A pair of arms carries the scanning rail of an underwater crawler and swings it up and down. Positions are (forward, up) from the axis of the shaft that turns them.

- The shaft's end is 20 mm across and 13.5 mm long from its shoulder. Its 6 mm key, 13.8 mm long with one round end, stands 2.5 mm proud. A 30 mm washer clamps the arm against the shoulder.
- The rail's flat back stands 130 mm forward. Two M5 countersunk screws come through it, 8 and 22 mm below the axis.
- Sliding blocks pass along the rail. One keeps above +1 mm, from 101 mm forward; the other keeps below -31 mm, from 122 mm forward.
- Torque peaks at 55 N m, and one arm should bear it alone.
- One arm of each pair carries a 36 mm zinc anode on an M6 screw.
- Seawater. Twelve a year, alike for left and right.

The two blocks leave a slot 32 mm high behind the rail. The arm's end is 26 mm high and sits between -2 and -28, so both blocks pass with 3 mm to spare.

The arm is milled from 6061 plate and hard anodised, with its threads masked: the anode protects the arm only if its screw meets bare metal. It is 14 mm thick, half a millimetre more than the shaft's end is long, so the washer clamps the arm. The hub is 40 mm across; its broached keyway leaves 7.2 mm of wall.

From there the arm arches over to the rail, about 21 mm deep at its crown. The anode's M6 thread goes through the middle of that depth, where bending stress is least. With the full 55 N m on one arm, this section of about 1,005 mm³ sees 55 MPa, under a quarter of yield. The keyway is pressed harder: 5.5 kN on the key's straight side, 10.8 by 2.5 mm, makes 204 MPa, about three quarters of yield. One arm still bears the peak, but the margin lies there.

Two M5 threads, 14 mm deep, take the rail's screws. A flat part with through holes serves on either side.

The model, in OpenSCAD:

```openscad
// Head arm. Drawn from the side, about the head's shaft: it arches over to the back of the rail.

$fn = 96;

M5_PITCH = 0.8;
LEAD_IN = 0.5;
STUB_D = 20;
ARM_KEY = [6, 6, 13.8, 3.5];
ARM_ANODE_AT = [209, 105];
HEAD_Y = 164;
HEAD_Z = 82;
HEAD_ARM_T = 14;
RAIL_Y = 300;
RAIL_Z = 67;
RAIL_T = 12;
RAIL_ARM_SCREWS_Z = [60, 74];
FILLET = 7;
EPS = 0.01;

end = RAIL_Y - RAIL_T / 2 - HEAD_Y;
top = RAIL_Z + 13 - HEAD_Z;
low = RAIL_Z - 13 - HEAD_Z;

// The centre of the circle through three points.
function centre(a, b, c) =
    let (u = b - a, v = c - a, k = 2 * (u.x * v.y - u.y * v.x))
    a + [v.y * (u * u) - u.y * (v * v), u.x * (v * v) - v.x * (u * u)] / k;

// Points along the arc from a through b to c.
function arc(a, b, c, steps = 96) =
    let (
        m = centre(a, b, c),
        r = norm(a - m),
        from = atan2(a.y - m.y, a.x - m.x),
        to = atan2(c.y - m.y, c.x - m.x)
    )
    [for (i = [0:steps]) let (t = from + (to - from) * i / steps) m + r * [cos(t), sin(t)]];

// A flat-bottomed hole down from the origin.
module bore(d, depth, lead_in = 0) {
    translate([0, 0, -depth]) cylinder(d = d, h = depth + EPS);
    if (lead_in > 0)
        translate([0, 0, -lead_in])
            cylinder(r1 = d / 2, r2 = d / 2 + lead_in + EPS, h = lead_in + EPS);
}

// A blind hole that ends in the drill's point.
module drilled(d, depth)
    rotate_extrude()
        polygon([[0, -depth - d / 2 * tan(20)], [d / 2, -depth], [d / 2, EPS], [0, EPS]]);

// A blind thread; its tap drill goes three pitches deeper.
module tapped(d, depth, pitch) {
    bore(d, depth);
    drilled(d - pitch, depth + 3 * pitch);
}

// From the axis to the floor of a hub's keyway.
function hub_reach(d, key) = d / 2 + key[1] - key[3] + 0.3;

module hub_keyway(d, key)
    translate([0, -key[0] / 2, -100]) cube([hub_reach(d, key), key[0], 200]);

// The arm runs on past the rail's face while its corners are rounded, so that the end stays square.
module side()
    intersection() {
        offset(r = FILLET) offset(delta = -FILLET)
            offset(r = -FILLET) offset(delta = FILLET)
                union() {
                    polygon(concat(
                        arc([-8, 14], [44, 34], [94, top]),
                        [[end + 2 * FILLET, top], [end + 2 * FILLET, low]],
                        arc([82, low], [46, 13], [8, -6])
                    ));
                    circle(20);
                }
        translate([-100, -100]) square([end + 100, 200]);
    }

difference() {
    linear_extrude(HEAD_ARM_T, center = true) side();
    translate([0, 0, HEAD_ARM_T / 2]) {
        bore(STUB_D, HEAD_ARM_T + 1, LEAD_IN);
        translate([ARM_ANODE_AT[0] - HEAD_Y, ARM_ANODE_AT[1] - HEAD_Z, 0])
            bore(6, HEAD_ARM_T + 1);
    }
    hub_keyway(STUB_D, ARM_KEY);
    for (z = RAIL_ARM_SCREWS_Z)
        translate([end, z - HEAD_Z, 0]) rotate([0, 90, 0]) tapped(5, 14, M5_PITCH);
}
```
